Two scissor blades need an axle that also clamps them. Each is 1.6 mm thick, and they lie face to face, so the grip is 3.2 mm. Taking the pivot axis as datum, the upper blade has a 3.0 mm hole and must turn; the lower has a 2.9 mm hole and must not turn on the axle. Both holes are countersunk at 90° to 3.4 mm on the outside.

A hard squeeze puts about 500 N across the axle, and the sprung blades pull along it with up to 45 N. Blade thickness varies a little, yet every pair should close with the same light drag, with no adjustment by the user. The flat round each hole is 6.5 mm across, and nothing may stand more than 1.5 mm proud. Expect damp and dishwashers. Yearly need: 200,000.

Since blade thickness varies, I leave out any shoulder. The rivet is plain, and its tail is spun down until the drag is right, so no stack of lengths sets the fit. That needs a ductile metal that won't rust: 304 stainless, cold headed from wire in one blow.

The shank is 2.9 mm, which fills the lower hole and leaves 0.1 mm of play in the upper. Across it, 500 N over 6.6 mm² is 76 MPa. The head is 4 mm across and 0.8 mm high. It bears on the ring outside the 3.4 mm countersink, 3.5 mm², so 45 N presses there with 13 MPa. A 0.2 mm radius under the head sits inside the countersink and clears the blade.

The formed tail is 3.8 mm across and 0.7 mm high. It fills the lower countersink, which holds the rivet fast in that blade. Both outer rims are rounded at 0.3 mm.

The model, in CadQuery:

```python
"""Rivet. The spun tail fills the lower blade's countersink, which holds the rivet fast in that blade."""

import cadquery as cq

BLADE_T = 1.6  # ground on both faces from 1.8 strip
SINK_D = 3.4
HEAD_D, HEAD_R, DIMPLE_D = 4, 0.3, 1.6
HEAD_H, DIMPLE_H = 0.8, 0.1
RIVET_D, NECK_R = 2.9, 0.2  # the shank fills the lower blade's hole and has 0.1 of play in the upper one
CLINCH_D, CLINCH_H = 3.8, 0.7  # the tail as set

top = BLADE_T + HEAD_H
end, sink = -BLADE_T - CLINCH_H, (SINK_D - RIVET_D) / 2

result = (
    cq.Workplane("XZ")
    .moveTo(0, end)
    .lineTo(CLINCH_D / 2 - HEAD_R, end)
    .tangentArcPoint((HEAD_R, HEAD_R))
    .lineTo(CLINCH_D / 2, -BLADE_T)
    .lineTo(SINK_D / 2, -BLADE_T)
    .lineTo(RIVET_D / 2, sink - BLADE_T)
    .lineTo(RIVET_D / 2, BLADE_T - NECK_R)
    .tangentArcPoint((NECK_R, NECK_R))
    .lineTo(HEAD_D / 2, BLADE_T)
    .lineTo(HEAD_D / 2, top - HEAD_R)
    .tangentArcPoint((-HEAD_R, HEAD_R))
    .lineTo(DIMPLE_D / 2, top)
    .lineTo(0, top - DIMPLE_H)
    .close()
    .revolve(360, (0, 0, 0), (0, 1, 0))
)
```
